A free-running wheel sits in a sheet-metal fork on an M5 bolt. The bolt has to be done up tight, yet the wheel must still turn. This part goes between them, two to a wheel, one entered from each side; with two wheels on the robot, that makes four a year.

Measured from the inside of one fork cheek, the other cheek is at 46 mm and the wheel's middle is at 23 mm. The wheel is 36 mm wide with a plain plastic bore of 8 mm, and must stay centred within half a millimetre. It carries 57 N and turns at about 75 rpm, dry, indoors.

Two of these butt together inside the wheel and form a solid column between the cheeks. The bolt can then be fully tightened: its force goes through the sleeves and not through the wheel.

Each is 23 mm long, half the space. The body is 7.8 mm across, 0.2 mm under the wheel's bore, and the 5.1 mm hole fits the M5 bolt. That leaves a 1.35 mm wall, 27 mm² of section; 2 kN from the bolt gives 73 MPa, which 6061-T6 carries easily.

A shoulder, 12 mm across and 4.8 mm long, sits against the cheek and keeps the wheel in the middle, with 0.2 mm of play on each side. The wheel's load spreads to 57 N/(7.8 × 36 mm) = 0.2 MPa, so plastic on bare aluminium can run dry.

It is turned and drilled from bar, parted off and faced to length, because the two lengths together set the play.

The part in CadQuery (millimetres):

```python
"""Axle sleeve. Two of these butt inside the omni wheel; the cross bolt clamps them between the fork's cheeks."""

import cadquery as cq

OMNI_W = 36
OMNI_BORE = 8
OMNI_END_PLAY = 0.2
FORK_W = 49
FORK_T = 1.5
SLEEVE_L = FORK_W / 2 - FORK_T
SLEEVE_D, SLEEVE_BORE, SLEEVE_CHAMFER = OMNI_BORE - 0.2, 5.1, 0.3
SLEEVE_SHOULDER_D, SLEEVE_SHOULDER_L = 12, SLEEVE_L - OMNI_W / 2 - OMNI_END_PLAY

result = (
    cq.Workplane("XY")
    .circle(SLEEVE_SHOULDER_D / 2)
    .extrude(SLEEVE_SHOULDER_L)
    .faces(">Z")
    .workplane()
    .circle(SLEEVE_D / 2)
    .extrude(SLEEVE_L - SLEEVE_SHOULDER_L)
    .faces(">Z")
    .edges()
    .chamfer(SLEEVE_CHAMFER)
    .faces("<Z")
    .workplane()
    .cskHole(SLEEVE_BORE, SLEEVE_BORE + 2 * SLEEVE_CHAMFER, 90)
)
```
